Needed: 600 a year of a housing that encloses a servo motor's brake, carries its encoder and keeps lining dust away from it. With zero at the rear end, a 70 mm square plate with a 63.95 mm spigot, M3 threads at (±29.5, ±29.5) and a 3 mm dowel at (30.5, 24.5) meets it at 46 mm, the brake, 56 mm across, reaches back to 10.9, and the encoder seats at 4 facing rearward, with a 15.95 × 2 mm pilot, two M2.5 screws at radius 28.2 (45° and 225°) and a radial set screw 7.7 mm behind its seat; a 17 × 3 mm seal runs on the 10 mm shaft. Lead plugs of 9.9 × 7.9 mm pass near radius 26 at 0° and 180°, their openings closed by 3 mm soft grommets, and a rear housing fixes with M3 screws at (±30.5, ±22) and 3 mm dowels at ±(31.5, 15.8). The motor's earth lug is held on the rear face by an M3 screw at (22.5, 26.5).

I leave a web across a square tube and put both jobs on it: the encoder on its rear face, the seal in its front. A web rules out a plain extrusion, so it is sawn from 6061-T6 square bar and bored from both ends to 64 mm. The encoder's 16 mm bore and the 17 mm seal seat are cut in one chucking.

The web is 5.5 mm thick: 3 for the seal, 2 for the pilot and 0.5 between them. It ends at 9.5 mm, clear of the brake by 1.4. Its rear face is only 4 mm inside the rim, so the encoder's set screw stands outside and can be reached.

Two curved windows, 9 mm wide, pass the plugs. They widen to 11 mm for the grommets, which rest on a 1 mm ledge. The corner screws' heads go down 16.5 mm deep bores, so 35 mm screws suffice for a 46 mm housing.

CAD program (build123d, mm):

```python
"""Brake housing."""

from math import cos, radians, sin
from build123d import *

SLIP = 0.05  # the front plate's dowel in its hole
LEAD_IN, EDGE_BREAK = 0.5, 0.3
M3 = 3
M3_DRILL = 2.5
M3_CLEAR = 3.4
M25 = 2.5
END_THREAD, END_DRILL = 7.5, 9.5  # depths of blind M3 holes
HEAD_BORE_D = 6
DOWEL_D = 3
DOWEL_DEPTH = 3.5
DOWEL_GRIP = 0.02
FRAME, BODY_R = 70, 4
BRAKE_HOUSING_L = 46
CORNER_PITCH = 59
PLATE_DOWEL_AT = (30.5, 24.5)
BRAKE_ROOM_D = 64
WEB_FROM, WEB_T, WEB_BORE_D = 4, 5.5, 16  # the web carries the encoder, whose set screw stands clear of the rim
SEAL_D = 17
SEAL_T = 3
WINDOW_R, WINDOW_W, WINDOW_ANGLE = 26.2, 9, 16  # the leads' plugs pass through the web
GROMMET_W = 11
GROMMET_T = 3
HOUSING_DOWEL_AT = (31.5, 15.8)
EARTH_AT = (22.5, 26.5)
SIDE_SCREW_PITCH = (61, 44)
LONG_SCREW_L, LONG_SCREW_BITE = 35, 5.5
CORNER_HEAD_DEPTH = BRAKE_HOUSING_L + LONG_SCREW_BITE - LONG_SCREW_L
CLAMP_R = 28.2
SHAFT_ANGLE = 135  # where the encoder's set screw points; its two M2.5 screws lie square to that
UP = (Align.CENTER, Align.CENTER, Align.MIN)
DOWN = (Align.CENTER, Align.CENTER, Align.MAX)
CUT = Mode.SUBTRACT


def polar(r, angle):
    return r * cos(radians(angle)), r * sin(radians(angle))


def circle_of(r, count, first=0):
    return [polar(r, first + k * 360 / count) for k in range(count)]


def corners(dx, dy):
    return [(sx * dx / 2, sy * dy / 2) for sx, sy in ((1, 1), (-1, 1), (-1, -1), (1, -1))]


def opposite(x, y):
    return [(x, y), (-x, -y)]


CORNER_SCREWS = corners(CORNER_PITCH, CORNER_PITCH)
SIDE_SCREWS = corners(*SIDE_SCREW_PITCH)
DOWELS = opposite(*HOUSING_DOWEL_AT)
CLAMP_SCREWS = circle_of(CLAMP_R, 2, SHAFT_ANGLE - 90)


def level(z):
    return Plane.XY.offset(z)


def from_below(points, z=0):
    return [Location((x, y, z), (180, 0, 0)) for x, y in points]


def from_above(points, z=0):
    return [Location((x, y, z)) for x, y in points]


def rims(part, d, z):
    """The round edges of diameter d about the axis, at height z."""
    return [e for e in part.edges().filter_by(GeomType.CIRCLE) if abs(2 * e.radius - d) < 0.005 and (e.arc_center - Vector(0, 0, z)).length < 0.005]


def blind_thread(d, length, drill, depth):
    """A tapped hole into -z: the thread, and the drilled hole under it."""
    with BuildPart(mode=Mode.PRIVATE) as hole:
        Cylinder(d / 2, length, align=DOWN)
        Cylinder(drill / 2, depth, align=DOWN)
    return hole.part


def dowel_hole(d):
    """A reamed hole into -z, with its lead-in."""
    with BuildPart(mode=Mode.PRIVATE) as hole:
        Cylinder(d / 2, DOWEL_DEPTH, align=DOWN)
        Cone(d / 2, d / 2 + EDGE_BREAK, EDGE_BREAK, align=DOWN)
    return hole.part


def curved_slot(r, width, angle, middle=0):
    with BuildSketch(mode=Mode.PRIVATE) as slot:
        with BuildLine() as path:
            CenterArc((0, 0), r, middle - angle / 2, angle)
        SlotArc(path.line.edge(), width)
    return slot.sketch


with BuildPart() as housing:
    with BuildSketch():
        RectangleRounded(FRAME, FRAME, BODY_R)
        Circle(WEB_BORE_D / 2, mode=CUT)
        with PolarLocations(0, 2):
            add(curved_slot(WINDOW_R, WINDOW_W, WINDOW_ANGLE), mode=CUT)
        with Locations(CLAMP_SCREWS):
            Circle(M25 / 2, mode=CUT)
    extrude(amount=BRAKE_HOUSING_L)
    Cylinder(BRAKE_ROOM_D / 2, WEB_FROM, align=UP, mode=CUT)
    with Locations((0, 0, WEB_FROM + WEB_T)):
        Cylinder(BRAKE_ROOM_D / 2, BRAKE_HOUSING_L, align=UP, mode=CUT)
        Cylinder(SEAL_D / 2, SEAL_T, align=DOWN, mode=CUT)
    with BuildSketch(level(WEB_FROM)):
        with PolarLocations(0, 2):
            add(curved_slot(WINDOW_R, GROMMET_W, WINDOW_ANGLE))
    extrude(amount=GROMMET_T, mode=CUT)
    chamfer(rims(housing, BRAKE_ROOM_D, BRAKE_HOUSING_L) + rims(housing, BRAKE_ROOM_D, 0) + rims(housing, WEB_BORE_D, WEB_FROM), LEAD_IN)
    chamfer(rims(housing, SEAL_D, WEB_FROM + WEB_T), EDGE_BREAK)
    with Locations(from_above([PLATE_DOWEL_AT], BRAKE_HOUSING_L)):
        add(dowel_hole(DOWEL_D + SLIP), mode=CUT)
    with Locations(from_below(DOWELS)):
        add(dowel_hole(DOWEL_D - DOWEL_GRIP), mode=CUT)
    with Locations(from_below(CORNER_SCREWS)):
        CounterBoreHole(M3_CLEAR / 2, HEAD_BORE_D / 2, CORNER_HEAD_DEPTH)
    with Locations(from_below([*SIDE_SCREWS, EARTH_AT])):
        add(blind_thread(M3, END_THREAD, M3_DRILL, END_DRILL), mode=CUT)

result = housing.part
```
